In a light unmanned aircraft, each wing's bending enters the centre section through a round aluminium sleeve lying along a spar. The part asked for here ties one end of that sleeve to the spar.

Datum: the sleeve's axis.
- Sleeve: 28 mm outside, smooth.
- Spar: a flat laminate face 14 mm ahead of the axis, so the sleeve touches it. The spar's lower edge is 20 mm below the axis.
- Load: up to 800 N up or down at 4 g. It comes from 100 N m at the wing joint, taken by two of these parts 175 mm apart, plus the panel's lift.
- No drilling of the spar, which is highly loaded here.
- Every gram counts, and an aircraft takes four: 4,000 a year.

With no holes allowed in the spar, the part has to be bonded, so it needs area on both sides. It is a strap round the sleeve, 25 mm long, with two feet against the spar above and below the line where sleeve and spar touch. The bore is 28.2 mm at the middle, which leaves 0.1 mm for glue; its draft opens that to 0.23 mm at the ends.

Each foot bears on about 5 × 25 mm. The 800 N shears the pair at roughly 3 MPa. Acting 14 mm off the spar, it also pulls one foot at about 4 MPa, which structural epoxy carries, but only on prepared nylon: from a smooth moulded face it can peel below that. So feet and bore are grit-blasted and degreased before they are bonded.

At 4,000 a year I mould it in glass-filled nylon. Walls are about 2.2 mm, and one web of that thickness across the middle stiffens the strap. The mould parts through this web, so both sides draw freely with 0.6° of draft and no slides.

CAD program (build123d, mm):

```python
"""Sleeve saddle. Bonds each end of a joiner sleeve to the rear spar, which lies toward -x: a strap round the sleeve, with two feet and a web across its middle."""

import math
from build123d import *

BOND = 0.1
DRAFT = 1
FINE_DRAFT = 0.6
SPAR_T = 4
REAR_SPAR_Y = 296
JOINER_Y = 314
SLEEVE_D = 28
SADDLE_W, SADDLE_WALL, SADDLE_GAP = 25, 2.2, 8
SIDES = (1, -1)  # the two sides of the web, along z


def tan(angle):
    return math.tan(math.radians(angle))


def grown(box, by):
    return box[0] - by, box[1] + by, box[2] - by, box[3] + by


def middle(box):
    return (box[0] + box[1]) / 2, (box[2] + box[3]) / 2


def panel(box, radius=0):
    """A rectangle from x0 to x1 and y0 to y1."""
    face = Face.make_rect(box[1] - box[0], box[3] - box[2], Plane((*middle(box), 0)))
    return face.fillet_2d(radius, face.vertices()) if radius else face


def pad(box, z0, z1, radius=0, angle=DRAFT):
    """A block with draft: the box at z0, and slimmer toward z1."""
    lean = abs(z1 - z0) * tan(angle)
    return Solid.make_loft([Pos(0, 0, z) * panel(grown(box, -by), radius and radius - by).outer_wire() for z, by in ((z0, 0), (z1, lean))], ruled=True)


def tapered(sketch, z0, z1, angle=DRAFT):
    """Each face of the sketch, extruded from z0 with draft."""
    faces = [face if face.normal_at().Z * (z1 - z0) > 0 else -face for face in sketch.faces()]
    return [Solid.extrude_taper(face.moved(Pos(0, 0, z0)), (0, 0, z1 - z0), angle) for face in faces]


foot, bore = REAR_SPAR_Y + SPAR_T - JOINER_Y, SLEEVE_D / 2 + BOND
inside, half = bore + SADDLE_W / 2 * tan(FINE_DRAFT), SADDLE_W / 2
with BuildSketch() as outline:
    Circle(bore + SADDLE_WALL)
    add(panel((foot - 10, 0, -bore - SADDLE_WALL, bore + SADDLE_WALL)))
    add(panel((foot - 20, foot, -20, 20)), mode=Mode.SUBTRACT)
    fillet(vertices().group_by(Axis.X)[0], SADDLE_WALL + 1)
with BuildSketch() as room:
    Circle(inside)
    add(panel((foot - 10, 0, -inside, inside)))
    add(panel((foot - 20, foot + SADDLE_WALL, -20, 20)), mode=Mode.SUBTRACT)
    fillet(vertices().group_by(Axis.X)[0], 1)
with BuildPart() as saddle:
    for s in SIDES:
        add(tapered(outline.sketch, 0, s * half, FINE_DRAFT))
        add(tapered(room.sketch, s * half, s * SADDLE_WALL / 2, FINE_DRAFT), mode=Mode.SUBTRACT)
        add(pad((foot - 5, 0, -SADDLE_GAP, SADDLE_GAP), s * half, 0), mode=Mode.SUBTRACT)
    Hole(bore)

result = saddle.part
```
